The silicone seal of a steriliser's lid sits in a groove in the underside of the lid's ring. We need the hardware that clamps it there and can be taken off to change it.

The groove runs from 200 to 216 mm in radius. The seal's outer edge, from 213 to 215.5 mm, stands 0.5 mm proud and must be pressed flush; it pushes back with about 1.5 N/mm. Its lips need the room inside 213 mm. The ring ends at 227 mm, and the collar that it enters is 230 mm in radius.

The same hardware is the lid's stop. It lands on the collar's flat face and must hold the ring exactly 3 mm above it. Under vacuum the lid presses down with 0.1 × π × 212² = 14 kN. Steam reaches 140 °C. We build 300 lids a year.

Eight short arcs nest closely on a sheet, where a full ring of 454 mm would waste its middle. Each is laser-cut from 3 mm 316 and polished. The thickness is the lid's stop height, so no spacer is needed.

The arc runs from 213 to 227 mm in radius. It covers the seal's proud edge, leaves the lips free, and ends flush with the ring, 3 mm inside the collar. It spans 44.8°, which leaves a gap of about 0.8 mm between neighbours.

Three holes for M3 screws lie at 220 mm, 15° apart, so the spacing stays even across the joints. Between screws, 58 mm apart, the seal bends the arc by only 5 × 1.5 × 58⁴ / (384 × 193,000 × 31.5) = 0.04 mm, and the squeeze stays even.

The holes are countersunk to 6.8 mm, because a raised head would hold the lid off its stop. Under vacuum the eight arcs share 14,000 N over about 18,400 mm², or 0.8 MPa.

The part in build123d (millimetres):

```python
"""Seal retainer, drawn upside down about the lid's axis: z = 0 lies against the ring, and the countersunk face at z = 3 lands on the collar."""

from math import cos, radians, sin
from build123d import *

RING_R = 227
RETAINERS, RETAINER_IN, RETAINER_T, SCREW_R, SCREW_STEP = 8, 213, 3, 220, 15
CUT = Mode.SUBTRACT


def polar(r, angle, z=0):
    return Vector(r * cos(radians(angle)), r * sin(radians(angle)), z)


half = 180 / RETAINERS - 0.1
with BuildPart() as p:
    with BuildSketch():
        Circle(RING_R)
        Circle(RETAINER_IN, mode=CUT)
        Polygon((0, 0), polar(300, -half), polar(300, half), align=None, mode=Mode.INTERSECT)
    extrude(amount=RETAINER_T)
    with Locations(*[polar(SCREW_R, k * SCREW_STEP, RETAINER_T) for k in (-1, 0, 1)]):
        CounterSinkHole(1.7, 3.4, counter_sink_angle=90)

result = p.part
```
